This cap closes the top of a manipulator's elbow and turns with its spindle. It also carries the finger that ends the elbow's swing.

Datum: the spindle's axis and its upper end face, which has six M10 threads on a 62 mm circle.

- The fixed hub's rim lies 2 mm below the datum. On it lies a felt ring, 155 to 174 mm across and 3 thick.
- A locknut, 120 mm across, ends 4 mm below. Under it is a tapered bearing, 95 x 145, which needs grease from above.
- A fixed stop hangs 24 mm above the datum, from 79 mm outward on one side. It stays in place during service.
- Opposite the stop, a fixed wall stands 110 mm out and rises 53 mm above the datum.
- The finger is 25 mm wide and stands from 44 to 106 mm out. The stop's pads meet it 89 mm out on average.

A 500 N shove at the gripper, 2.28 m away, gives 1.14 kN m at the finger. We need 30 a year.

The cap has to pass a torque, and screws in clearance holes hold that by friction alone. Two 12 mm dowels on the same 62 mm circle take it instead: 1,140 / 62 = 18.4 kN each. The stop's push on the finger, 1,140 / 89 = 12.8 kN, adds 6.4 kN to each at right angles, which makes 19.5 kN, or 172 MPa in shear. Their holes are reamed through cap and spindle together, so both carry.

The stop leaves 24 mm of height. A 20 mm plate keeps 4 mm clear, so with screws and dowels drawn the cap slides out from under the stop. The wall leaves it 110 - 88 = 22 mm. With the elbow bent square, so that the finger points aside, 18 mm is enough; then the cap lifts off and shows the locknut. It is also thick enough to weld the finger to.

At 176 mm across, it covers the felt and squeezes it from 3 mm to 2. A grease nipple's M8 x 1 hole stands 66 mm out: beyond the locknut's edge and over the bearing.

The shape is a flat disc with through holes, so it is laser-cut from weldable S355, then drilled, tapped and reamed.

CAD program (FreeCAD, mm):

```python
"""Elbow cap. Covers the bearing, and turns with the spindle on two dowels, whose holes are reamed through both. With the dowels drawn, it slides out from under the stop"""

import math
import FreeCAD as App
import Part
from FreeCAD import Vector

CLEAR = {5: 5.5, 6: 6.6, 8: 9, 10: 11, 12: 13.5, 16: 17.5, 20: 22}
NIPPLE = 8
ELBOW_CAP_D = 176
ELBOW_CAP_T = 20
ELBOW_CAP_PCD = 62
ELBOW_CAP_SCREWS = 6
DOWEL = (12, 36)
CAP_NIPPLE = (50, 43)


def holes(d, *places):
    """Round holes through the cap."""
    return [Part.makeCylinder(d / 2, ELBOW_CAP_T + 2, Vector(x, y, -1)) for x, y in places]


def circle_of(count, pcd, start=0):
    return [(pcd / 2 * math.cos(a), pcd / 2 * math.sin(a)) for a in (math.radians(start + 360 * k / count) for k in range(count))]


DOWELS = circle_of(2, ELBOW_CAP_PCD, 90)

cap = Part.makeCylinder(ELBOW_CAP_D / 2, ELBOW_CAP_T)
cap = cap.cut(
    holes(CLEAR[10], *circle_of(ELBOW_CAP_SCREWS, ELBOW_CAP_PCD))
    + holes(DOWEL[0], *DOWELS)
    + holes(NIPPLE, CAP_NIPPLE)
)

result = cap
Part.show(result)
```
